Six fingers hold the tool in a milling spindle: a cone, drawn rearward, spreads them behind a shoulder inside the hollow tool holder. Distances are from the spindle's face, with a tool clamped.
- Holder: 21 mm mouth, ending at 20; shoulder 23 mm across at 11.42, inclined 30 degrees to the face.
- Cone: 15 degree slope down to 17.6 mm across at 9, then a ramp to a 13 mm shank.
- Shaft: 22.4 mm bore with a groove 27.2 mm across from 32 to 37.25, in which the finger hooks and rocks.
- A spacer guides each rear end in a slot 6.3 mm wide.
- Released, the finger swings inward by 5.9 degrees and must pass the mouth. A garter spring with a 1.8 mm coil closes all six.
- Pull: an estimated 7.6 kN, 2.1 kN of it from the cone.
- Half a million tool changes, greased, in coolant.
- 1,800 a year.

Every tool change knocks the fingers, and S7 is a tool steel made for shocks. A ring is turned to the full profile, hardened and ground, and all six fingers are wire-cut from it, so they share the load on matching faces.

The claw is 24.6 mm across and has the holder's 30 degree face. Inside it, a land 2.5 mm long matches the cone's 15 degree slope. Swung in, the claws measure just over 20 mm and pass the 21 mm mouth.

The neck carries what the cone doesn't, (7,600 - 2,100) / 6 = 920 N. It is 20.6 mm across, which leaves 0.2 mm to the mouth all round, and 1.8 mm thick at its thinnest: 920 / (1.8 x 6) = 85 MPa, before bending. The heel bears about 12 mm from the axis and the neck's middle lies at 9.4, so bending adds 920 x 2.6 / (6 x 1.8² / 6) = 738 MPa, about 820 MPa in all. A 20 mm neck would be 1.5 mm thick and see 102 MPa and another 1,120 MPa of bending: hardened S7 stands 1,220 MPa once, but can't be trusted with it half a million times. Where the neck meets the claw, a 0.4 mm radius takes the place of a sharp corner, and ends at the mouth's edge. Even so it raises the stress there, and a set must still prove its life on a rig. Behind the holder's end the finger thickens to 21.4 mm, which gives depth for the garter spring's round groove.

The heel catches the shaft by 1.6 mm, at 920 / (1.6 x 6) = 96 MPa.

The part in CadQuery (millimetres):

```python
"""Finger."""

from math import radians, tan
import cadquery as cq

CONE_SHANK = 13
CONE_ANGLE = 15
FINGER_W = 6
CLAW_D = 24.6
CLAW_Z = 5
GRIP_D, GRIP_Z, GRIP_ANGLE = 23, 11.42, 30  # the holder's inner shoulder, DIN 69893
TOUCH_D, TOUCH_Z, LAND_L, NECK_D = 17.6, 9, 2.5, 20.6  # the land that lies on the cone: small end and length
NECK_R = 0.4  # where the neck meets the claw; ends at the edge of the holder's mouth
HEEL_D = 25.6
HEEL_Z = 32
HEEL_L = 5
BACK_D, BACK_RAMP = 21.4, (21, 23)  # behind the holder's end the fingers are thicker
GARTER_Z = 25
GARTER_ROOT = 20
GARTER_GROOVE = 2

CONE_SLOPE = 2 * tan(radians(CONE_ANGLE))
SHOULDER_Z, NECK_Z = (round(GRIP_Z + (GRIP_D - d) / 2 * tan(radians(GRIP_ANGLE)), 2) for d in (CLAW_D, NECK_D))
LAND_D, LAND_Z = round(TOUCH_D + LAND_L * CONE_SLOPE, 2), TOUCH_Z - LAND_L

# Corners (diameter, z) of the turned faces
outside = [
    (CLAW_D - 1.2, CLAW_Z),
    (CLAW_D, CLAW_Z + 1),
    (CLAW_D, SHOULDER_Z),
    (NECK_D, NECK_Z),
    (NECK_D, BACK_RAMP[0]),
    (BACK_D, BACK_RAMP[1]),
    (BACK_D, HEEL_Z),
    (HEEL_D, HEEL_Z),
    (HEEL_D, HEEL_Z + HEEL_L),
]
inside = [
    (LAND_D + 2 * (LAND_Z - CLAW_Z), CLAW_Z),
    (LAND_D, LAND_Z),
    (TOUCH_D, TOUCH_Z),
    (CONE_SHANK + 0.1, HEEL_Z),
    (CONE_SHANK + 0.5, HEEL_Z + HEEL_L),
]

garter = (
    cq.Workplane("XZ")
    .moveTo((GARTER_ROOT + GARTER_GROOVE) / 2, GARTER_Z)
    .circle(GARTER_GROOVE / 2)
    .revolve(360, (0, 0, 0), (0, 1, 0))
)
blank = cq.Workplane("XY").box(HEEL_D, FINGER_W, HEEL_Z + HEEL_L, centered=(False, True, False))

finger = (
    cq.Workplane("XZ")
    .polyline([(d / 2, z) for d, z in outside + inside[::-1]])
    .close()
    .revolve(360, (0, 0, 0), (0, 1, 0))
    .cut(garter)
    .intersect(blank)
    .edges(cq.NearestToPointSelector((NECK_D / 2, 0, NECK_Z)))
    .fillet(NECK_R)
)

result = finger
```
